- Upper plate of a drone's hub. It closes over six radial arms and carries the electronics. Datum: hub centre; first arm at 0°, the others every 60°.
- Arms: M3 bolts come up from below at radii 35 and 65 mm. Nobody can reach a nut from above. A bolt pulls about 150 N at full thrust. At 0° and 180° the landing legs share the bolts, and a hard landing pulls up to about 1 kN.
- Each arm slides in from outside with a 14 mm grommet standing on its top, 80 mm from the centre.
- Live power board on M3 pillars, radius 46 mm, at 30°, 150°, 210° and 330°.
- Dome, 176 mm across, on M3 posts at radius 81 mm, at 90°, 210° and 330°.
- M4 screws with 7.6 mm heads lie beneath at (±54, -48) and (±54, 21) and are tightened from above.
- Two 6.4 mm battery leads rise at the centre; thin leads rise 63 mm out at 90°, 270° and 330°.
- Outdoors, -15 to 40 °C. 10 a year.

The plate sits under live copper, so I want an insulator that is flat and easy to cut in tens. Phenolic laminate, 2 mm thick and routed, does that. A disc of 188 mm leaves 6 mm outside the dome.

Arm bolts need captive nuts, so their twelve holes are 4.2 mm, for knurled press-in nuts. A 5.6 mm nut flange spreads the 1 kN of a hard landing over about 11 mm², or 93 MPa, which the laminate bears in compression.

Six slots 14.5 mm wide run from the grommet's place out through the rim. An arm then slides out with its grommet and leads still in it, and the plate stays put.

The battery leads get a 38 mm bore. Of four 20 mm windows at 63 mm radius, three pass the thin leads and the one at 210° is spare. Holes of 9 mm let the M4 heads and a driver through. The narrowest web, between such a hole and a window, is 2 mm.

The part in CadQuery (millimetres):

```python
"""Top plate."""

import math
import cadquery as cq

M3_CLEAR = 3.2
ARM_ANGLES = [0, 60, 120, 180, 240, 300]
ARM_BOLTS = [35, 65]  # from below, so that an arm or landing leg is changed with the boards in place
PRESS_NUT_HOLE = 4.2
GROMMET_D = 14
LEAD_DROP_R = 80  # grommet where an arm's motor leads rise into the dome
HUB_R, HUB_T = 94, 2
HUB_BORE = 38
WINDOW_R, WINDOW_D = 63, 20  # cable windows between the arms
ACCESS_D = 9  # driver holes over the damper screws
POST_ANGLES = [90, 210, 330]
POST_R = 81
POWER_PILLAR_R = 46
POWER_PILLAR_ANGLES = [30, 150, 210, 330]
DAMPERS = [(-54, -48), (54, -48), (-54, 21), (54, 21)]


def sin(angle):
    return math.sin(math.radians(angle))


def cos(angle):
    return math.cos(math.radians(angle))


def polar(radius, angle):
    return radius * cos(angle), radius * sin(angle)


ARM_BOLTS_AT = [polar(r, a) for a in ARM_ANGLES for r in ARM_BOLTS]
POWER_PILLARS = [polar(POWER_PILLAR_R, a) for a in POWER_PILLAR_ANGLES]

SLOT_W = GROMMET_D + 0.5

plate = (
    cq.Workplane("XY")
    .circle(HUB_R)
    .circle(HUB_BORE / 2)
    .extrude(HUB_T)
    .faces(">Z")
    .workplane(origin=(0, 0, 0))
    .polarArray((LEAD_DROP_R + HUB_R) / 2, 0, 360, len(ARM_ANGLES))  # an arm's grommet and leads slide in here
    .slot2D(HUB_R - LEAD_DROP_R + SLOT_W, SLOT_W)
    .cutThruAll()
    .pushPoints([polar(WINDOW_R, a) for a in (*POST_ANGLES, 270)])
    .hole(WINDOW_D)
    .pushPoints(ARM_BOLTS_AT)
    .hole(PRESS_NUT_HOLE)
    .pushPoints(POWER_PILLARS + [polar(POST_R, a) for a in POST_ANGLES])
    .hole(M3_CLEAR)
    .pushPoints(DAMPERS)
    .hole(ACCESS_D)
)

result = plate
```
